- Closes the rear end of a servo motor over its encoder, against oil mist and water jets (IP65).
- Datum: the end face of the rear housing, on the shaft axis.
- That face is a cross 52.9 mm over its arms. The arms along 0° and 180° are 19.9 mm wide, the other two 33.9 mm, and the slopes between them lie 24.6 mm from the axis. The cover should not overhang it.
- Opening to close: 44 mm round, widened by a rectangle 29.6 mm wide and 48.6 mm long, which lies along 90°.
- Four M2.5 threads, 6.5 mm deep, at 23.5 mm radius and at 0°, 95°, 180° and 275°, in posts of 3.7 mm radius. Pan heads are 5 mm wide.
- Gasket: NBR sheet, 1 mm thick, to be squeezed 10 to 30%. It needs webs of 1.5 mm round the screws.
- Quantity: 10,000 a year. Removed only for service.
- Finish: black paint on cover, housing and screws. The motor's 400 V leads run through the room under the cover; the housing is earthed.

Tightening torque must not decide the gasket's squeeze. Four feet, 0.8 mm high, therefore stand on the housing at the screws and leave the 1 mm sheet squeezed by 20%. Each foot is 4.2 mm wide and runs out to the rim, which leaves the gasket its 1.5 mm web inside the post.

The shape suits die casting in A380, and it needs no machining: the plate and the feet have 2° of draft, and the holes and seats are formed in the die. Straight holes, 2.9 mm wide through 3.6 mm of metal, would grip their cores. The four holes therefore widen from 2.9 mm at the feet's ends to 3.2 mm at the screw seats, which leaves the 5 mm heads a seat 0.9 mm wide all round. The feet have their 4.2 mm at the plate and narrow away from it, so the gasket keeps its web. The plate is 3.8 mm thick and follows the housing's cross. A round crown adds 2.5 mm, and a hollow from below leaves 2.2 mm of metal over its middle.

The screw seats lie 2.8 mm above the plate's underside, in slots 5.4 mm wide that are open to the rim. The uneven screw angles carry over to the cover, so it cannot go on crosswise.

The screws earth the cover. With paint all over, it would be parted from the housing and from its screws, and a chafed 400 V lead could make it live. Plugs with 5.4 mm heads, as wide as the slots, therefore sit in its four holes while it is painted. They keep the seats bare under the 5 mm screw heads, which can shift by 0.2 mm to each side. The screws are zinc-plated, and only the tops of their heads are painted black. The housing's designer is asked to keep its four M2.5 threads free of paint over their whole 6.5 mm.

The model, in CadQuery:

```python
"""Cover. z = 0 is the plate's underside, 0.8 mm above the housing's end face, on which the feet stand."""

from math import cos, radians, sin, tan
import cadquery as cq

SEAM = 154
COVER_AT = 208.5
SIDE = 54
FLAT = 17.5
HALF = SIDE / 2
M2_5_CLEAR = 2.9
LIP, RIB, LEDGE, SHOULDER = 8.5, 10.5, 23, 20
REAR_L = COVER_AT - SEAM
DRAFT = 0.7
COVER_SCREW_R = 23.5
COVER_FOOT = 4.2
GASKET_GAP = 0.8
COVER_ANGLES = (0, 95, 180, 275)  # uneven, so that the cover can't go on crosswise
COVER_T, CROWN_D, CROWN_H, COVER_WALL, COVER_SEAT = 3.8, 48.6, 2.5, 2.2, 2.8  # wall and screw seats


def polar(r, angle):
    return r * cos(radians(angle)), r * sin(radians(angle))


COVER_SCREWS = [polar(COVER_SCREW_R, a) for a in COVER_ANGLES]


def filled(outline):
    """An outline of (radius, z) turned about z, closed along the axis."""
    points = [(0, outline[0][1]), *outline, (0, outline[-1][1])]
    return cq.Workplane("XZ").polyline(points).close().revolve(360, (0, 0, 0), (0, 1, 0))


def rear_outline(z):
    """The cross-shaped section of the rear housing, z behind its front seam, with its draft."""
    quarter = [(HALF, RIB), (LEDGE, RIB), (FLAT, SHOULDER), (FLAT, HALF)]
    half = quarter + [(-x, y) for x, y in quarter[::-1]]
    outline = (
        cq.Workplane("XY")
        .polyline(half + [(-x, -y) for x, y in half])
        .close()
        .offset2D((LIP - z) * tan(radians(DRAFT)), "intersection")
        .val()
    )
    return cq.Workplane("XY").add(outline.fillet2D(0.8, outline.Vertices())).toPending()


def cover_slots(width, z, amount, taper=0):
    """One from each cover screw out to the rim."""
    slots = cq.Workplane("XY", origin=(0, 0, z))
    for a in COVER_ANGLES:
        slots = slots.moveTo(*polar(COVER_SCREW_R + 3, a)).slot2D(6 + width, width, a)
    return slots.extrude(amount, taper=taper)


hollow = COVER_T + CROWN_H - COVER_WALL

# feet that stand on the housing and set the gasket's squeeze; drawn upward with their draft, then mirrored down
feet = (
    rear_outline(REAR_L)
    .extrude(GASKET_GAP, taper=2)
    .intersect(cover_slots(COVER_FOOT, 0, GASKET_GAP, 2))
    .mirror("XY")
)

screw_holes = (
    cq.Workplane("XY", origin=(0, 0, -GASKET_GAP))
    .pushPoints(COVER_SCREWS)
    .circle(M2_5_CLEAR / 2)
    .extrude(GASKET_GAP + COVER_T, taper=-2.4)  # 3.2 wide at the screw seats
)

result = (
    rear_outline(REAR_L)
    .extrude(COVER_T, taper=2)
    .union(filled([(CROWN_D / 2, COVER_T), (CROWN_D / 2 - 0.1, COVER_T + CROWN_H - 0.6), (CROWN_D / 2 - 0.7, COVER_T + CROWN_H)]))
    .cut(filled([(18.6, 0), (18.3, hollow - 0.8), (17.5, hollow)]))
    .cut(cover_slots(5.4, COVER_SEAT, 4, -3))  # screw seats, bare under the heads to earth the cover
    .union(feet)
    .cut(screw_holes)
)
```
